- Top plate of a six-legged positioning stage; carries the customer's load.
- Datum: plate centre and underside, angles from +x.
- Six leg joints in pairs on the lines at 90°, 210° and 330°, 91.7 mm out and 21 mm to either side. Each turns on a 4 × 30 mm pin, axis level with the underside, 30° to the pair's line, converging outward.
- On each pin: a joint block 17 mm wide, and two caps with M2.5 threads 12 mm along the pin, 5 mm to either side.
- A leg's fork, 18 mm in radius, leans up to 34° with one axis at the end of its travel, and 44° with 15° of tilt and 50 mm sideways together; its cheek then dips 12 mm into the plate on the side away from the pair's other joint.
- Fixtures on top: M6 on Ø100 every 30°, and at radius 70.7 from 15° every 30°; M8 on Ø180 and 6 mm dowels on Ø140 at 30°, 150°, 270°; M8 on Ø230 at 90°, 210°, 330°.
- Clear middle: 70 mm.
- Load: 10 kg; 250 N at a joint.
- 150 a year, indoors.

Separate joint brackets would stack tolerances under the plate, so the pins lie in half-round seats milled straight into its underside. I mill it from 6061-T6 plate and nickel plate it; at 150 a year a casting would still need all the seats, pockets and threads cut.

The plate is 18.2 mm thick. Pockets 15 mm deep take the 12 mm dip of the cheeks and leave 3.2 mm of skin, or 2.7 mm where a chevron groove crosses them. Each has a slot 17.06 mm wide, which takes the block with 0.06 mm to spare; the caps are pushed in to take that up. The cap screws come through from the top, in counterbores 6 mm deep, so that the top stays flat for fixtures.

The outline is 260 mm across, which leaves 11 mm outside the outer M8 threads. Three scallops cut it back to 100 mm from the centre where there are no joints, and leave 6 mm outside the inner M8 threads. The aperture is 80 mm. Shallow chevron grooves, 0.5 mm deep, mark the lobes.

CAD program (FreeCAD, mm):

```python
"""Platform."""

import FreeCAD as App
import Part
from FreeCAD import Vector
from math import radians, sqrt, tan

LOBES = (0, 120, 240)
UPPER_OUT = 91.7
PAIR_HALF = 21
CLEAR = {2: 2.4, 2.5: 2.9, 3: 3.4, 4: 4.5, 6: 6.6}
PIN_D = 4
SEAT_HALF = 18
BLOCK_Y = 17
PLATE_GAP = BLOCK_Y + 0.06
CAP_SPOT = 5
CAP_AT = 12
CAP_SCREW = 5
LONG_SEAT = 12.2  # from the pin to the heads of the screws that come through a plate
POCKET_R, POCKET_BEVEL, BEVEL_FROM, SLOT_EDGE = 5, 4, 12.5, 0.6
APERTURE = 80
TOP_D, TOP_T, TOP_EDGE = 260, 18.2, 0.5
TOP_SCALLOP_R, TOP_SCALLOP_AT = 110, 210
TOP_POCKET = dict(width=30, start=8.5, reach=31, back=21, depth=15)  # the room into which a fork's cheek dips, measured from the pin
M6_CIRCLE, M6_SQUARE, DOWEL_CIRCLE, DOWEL_D, DOWEL_DEPTH, DOWEL_VENT = 100, 100, 140, 6, 10, 3
M8_INNER, M8_OUTER, M8_BORE, M8_BORE_DEPTH = 180, 230, 11, 6.8
CHEVRON_AT, CHEVRON_W, CHEVRON_R, CHEVRON_DEPTH = (70, 100), 10, 4.5, 0.5
O = Vector(0, 0, 0)
X = Vector(1, 0, 0)
Z = Vector(0, 0, 1)
DOWN = Vector(0, 0, -1)


def turned(point, angle):
    return App.Rotation(Z, angle).multVec(point)


SIDES = [(lobe, side) for lobe in LOBES for side in (-1, 1)]
TOP_SEATS = [
    App.Placement(turned(Vector(-side * PAIR_HALF, -UPPER_OUT, 0), lobe + 60 * side), App.Rotation(Z, lobe) * App.Rotation(X, 180))
    for lobe, side in SIDES
]


def bore(point, way, d, depth):
    return Part.makeCylinder(d / 2, depth, point, way)


def drilled(point, way, d, depth, angle=118):
    """A blind hole with the drill's point."""
    tip = Part.makeCone(d / 2, 0, d / 2 / tan(radians(angle / 2)), point + way * depth, way)
    return bore(point, way, d, depth).fuse(tip)


def pin_seat():
    """The half-round seat of a plate pin, as a ball mill leaves it."""
    seat = Part.makeCylinder(PIN_D / 2, 2 * SEAT_HALF, Vector(-SEAT_HALF, 0, 0), X)
    balls = [Part.makeSphere(PIN_D / 2, Vector(x, 0, 0), X) for x in (-SEAT_HALF, SEAT_HALF)]
    return seat.multiFuse(balls).removeSplitter()


def rounded_rectangle(width, height, r, y):
    """A wire with its centre at (0, y)."""
    dx, dy = width / 2 - r, height / 2 - r
    corners = [(dx, dy), (-dx, dy), (-dx, -dy), (dx, -dy)]
    arcs = [Part.makeCircle(r, Vector(cx, y + cy, 0), Z, 90 * k, 90 * k + 90) for k, (cx, cy) in enumerate(corners)]
    edges = []
    for k, arc in enumerate(arcs):
        following = arcs[(k + 1) % 4]
        edges += [arc, Part.makeLine(arc.Vertexes[-1].Point, following.Vertexes[0].Point)]
    return Part.Wire(edges)


def pocket_head(size, start=BEVEL_FROM, grow=0):
    return rounded_rectangle(size["width"] + 2 * grow, size["reach"] - start + 2 * grow, POCKET_R + grow, (start + size["reach"]) / 2)


def pocket_slot(size, grow=0):
    return rounded_rectangle(PLATE_GAP + 2 * grow, size["reach"] + size["back"] + 2 * grow, POCKET_R + grow, (size["reach"] - size["back"]) / 2)


def joint_room(size):
    """In a seat's plane: the slot for the block, and the wider room for the cheek."""
    slot, head = [Part.Face(wire).extrude(DOWN * size["depth"]) for wire in (pocket_slot(size), pocket_head(size, size["start"]))]
    room = slot.fuse(head).removeSplitter()
    bevels = [(POCKET_BEVEL, pocket_head(size), pocket_head(size, grow=POCKET_BEVEL)), (SLOT_EDGE, pocket_slot(size), pocket_slot(size, SLOT_EDGE))]
    for depth, foot, rim in bevels:
        bevel = Part.makeLoft([foot.translated(DOWN * depth), rim], True, True)
        room = room.fuse(bevel).removeSplitter()
    return room


def cap_holes(seat, ends=(-1, 1), z=0, at=CAP_AT):
    return [seat.multVec(Vector(end * at, y, z)) for end in ends for y in (-CAP_SCREW, CAP_SCREW)]


M6_HOLES = [turned(Vector(r, 0, 0), a + 30 * k) for r, a in ((M6_CIRCLE / 2, 0), (M6_SQUARE / sqrt(2), 15)) for k in range(12)]
M8_HOLES = [turned(Vector(0, y, 0), lobe) for y in (-M8_INNER / 2, M8_OUTER / 2) for lobe in LOBES]
DOWEL_HOLES = [turned(Vector(0, -DOWEL_CIRCLE / 2, 0), lobe) for lobe in LOBES]


def platform_blank():
    disc = Part.makeCylinder(TOP_D / 2, TOP_T).rotated(O, Z, -90)
    scallop = Part.makeCylinder(TOP_SCALLOP_R, TOP_T, Vector(0, -TOP_SCALLOP_AT, 0))
    return disc.cut([scallop.rotated(O, Z, lobe) for lobe in LOBES])


def chevron(apex):
    """A V-shaped groove that opens toward +y."""
    half, top = CHEVRON_W / sqrt(2), TOP_D / 2 + CHEVRON_W
    outer, inner = top - apex + half, top - apex - half
    low, high = apex - half, apex + half
    t, sag = CHEVRON_R / sqrt(2), CHEVRON_R * (sqrt(2) - 1)
    bends = [Part.Arc(Vector(-t, y + t, 0), Vector(0, y + sag, 0), Vector(t, y + t, 0)).toShape() for y in (low, high)]
    right = Part.makePolygon([Vector(t, low + t, 0), Vector(outer, top, 0), Vector(inner, top, 0), Vector(t, high + t, 0)])
    left = Part.makePolygon([Vector(-t, high + t, 0), Vector(-inner, top, 0), Vector(-outer, top, 0), Vector(-t, low + t, 0)])
    return Part.Face(Part.Wire([bends[0]] + right.Edges + [bends[1]] + left.Edges))


grooves = [chevron(apex) for apex in CHEVRON_AT]
pocket, groove = joint_room(TOP_POCKET), pin_seat()

platform = platform_blank().cut(Part.makeCylinder(APERTURE / 2, TOP_T)).removeSplitter()
platform = platform.makeChamfer(TOP_EDGE, [e for e in platform.Edges if e.BoundBox.ZLength < 0.01])
for lobe in LOBES:
    for shape in grooves:
        cutter = shape.extrude(Z * CHEVRON_DEPTH).translated(Z * (TOP_T - CHEVRON_DEPTH))
        platform = platform.cut(cutter.rotated(O, Z, lobe))
platform = platform.removeSplitter()

# Upper joints
for shape in (pocket, groove):
    platform = platform.cut([shape.transformed(seat.toMatrix()) for seat in TOP_SEATS]).removeSplitter()
cap_points = [hole for seat in TOP_SEATS for hole in cap_holes(seat)]
platform = platform.cut([bore(p, Z, CLEAR[2.5], TOP_T) for p in cap_points])
platform = platform.cut([bore(p + Z * LONG_SEAT, Z, CAP_SPOT, TOP_T) for p in cap_points]).removeSplitter()

# The user's holes
platform = platform.cut([bore(p + Z * TOP_T, DOWN, 6, TOP_T) for p in M6_HOLES]).removeSplitter()
for p in DOWEL_HOLES:
    top = p + Z * TOP_T
    platform = platform.cut(bore(top, DOWN, DOWEL_D, DOWEL_DEPTH))
    platform = platform.cut(drilled(top, DOWN, DOWEL_D - 0.2, DOWEL_DEPTH + 1, 140))
    platform = platform.cut(bore(top, DOWN, DOWEL_VENT, TOP_T))
platform = platform.cut([bore(p, Z, 8, TOP_T) for p in M8_HOLES])
platform = platform.cut([bore(p, Z, M8_BORE, M8_BORE_DEPTH) for p in M8_HOLES]).removeSplitter()

result = platform
Part.show(result)
```
